- Lower pivot of a panning camera block, and the way for its wires.
- Distances run outwards along the pan axis from the block's centre.
- Block wall: 12.5 to 16.5, with a 6.47 mm hole.
- Fork arm: 17 to 25. It has an 8.2 mm hole, then a 10.4 mm pocket from 17.9 to 20 for an O-ring of 1.5 mm cord, then a bearing from 20 to 25 with an 8 mm bore and an inner ring 10.6 mm across.
- Beyond 25 there are 4 mm of room under a cover.
- Five thin wires, 1.2 mm as a bundle, pass through and twist 110° each way.
- It turns with the block, goes in from outside, and must come out when the O-ring is renewed.
- Water at 1 bar surrounds the block; fork and block are dry inside.
- One per camera, 120 a year.

Wires and pivot share one axis here, so the part is a hollow pin. The 4 mm bore leaves the 1.2 mm bundle free to twist, and a funnel at the outer end keeps it off a sharp edge. At the bore's inner end a square edge could chafe the wires too, so it has a chamfer of 0.3 mm.

The 6.5 mm spigot presses 0.03 mm tight into the block and keeps a wall of 1.25 mm. The O-ring does not guard this joint, and a press alone may let water past into the block, so the spigot goes in with a sealant that does not set. A shoulder meets the block at 16.5 mm, so the press always ends at the same depth. The shoulder is only 7.2 mm across, so the block's designer is asked to countersink the hole to no more than 6.7 mm, which leaves a ring 0.25 mm wide to bear on. From 17.7 mm the pin is 8 mm for O-ring and bearing. The O-ring's space is (10.4 − 8) / 2 = 1.2 mm, a squeeze of 20%. A short taper beside the shoulder leads the pin through it. The O-ring in its pocket is only 10.4 − 2 × 1.5 = 7.4 mm inside, so with a taper that starts at 7.7 mm the shoulder's edge could cut it. The taper therefore starts at 7.2 mm across and reaches the full 8 mm at 17.7 mm, just short of the pocket.

A head 10 mm across and 1 mm thick rests on the bearing's inner ring only. It keeps the block from moving away from this arm and fits easily under the cover. To renew the O-ring, the pin is pushed out from inside the block.

It is turned from 316 stainless, because the O-ring runs on it in water and a plated surface would wear through.

CAD program (build123d, mm):

```python
"""Wire trunnion."""

from build123d import *

BEARING_688 = (8, 16, 5, 10.6)
ARM_TOP = 25
TRUNNION_BORE = 4
TRUNNION_HEAD = 10
TRUNNION_SPIGOT = 6.5
POD_HALF = 16.5
POD_ROOM = 25


def outline(points):
    """A closed sketch through (a, b) points; (a, b, radius) reaches its point by an arc."""
    with BuildSketch() as sketch:
        with BuildLine():
            for start, end in zip(points, [*points[1:], points[0]]):
                if len(end) == 3:
                    RadiusArc(start[:2], end[:2], end[2])
                else:
                    Line(start[:2], end)
        make_face()
    return sketch.sketch


TRUNNION_FOOT = [(TRUNNION_SPIGOT / 2 - 0.3, POD_ROOM / 2), (TRUNNION_SPIGOT / 2, POD_ROOM / 2 + 0.3), (TRUNNION_SPIGOT / 2, POD_HALF), (BEARING_688[0] / 2 - 0.4, POD_HALF), (BEARING_688[0] / 2, POD_HALF + 1.2)]  # the taper leads the pin through the O-ring
WIRE_TRUNNION_PROFILE = [(TRUNNION_BORE / 2, POD_ROOM / 2 + 0.3), (TRUNNION_BORE / 2 + 0.3, POD_ROOM / 2), *TRUNNION_FOOT, (BEARING_688[0] / 2, ARM_TOP), (TRUNNION_HEAD / 2, ARM_TOP), (TRUNNION_HEAD / 2, ARM_TOP + 1), (TRUNNION_BORE / 2 + 1, ARM_TOP + 1), (TRUNNION_BORE / 2, ARM_TOP)]
profile = WIRE_TRUNNION_PROFILE

with BuildPart() as part:
    revolve(Plane.XZ * outline(profile), Axis.Z)

result = part.part
```
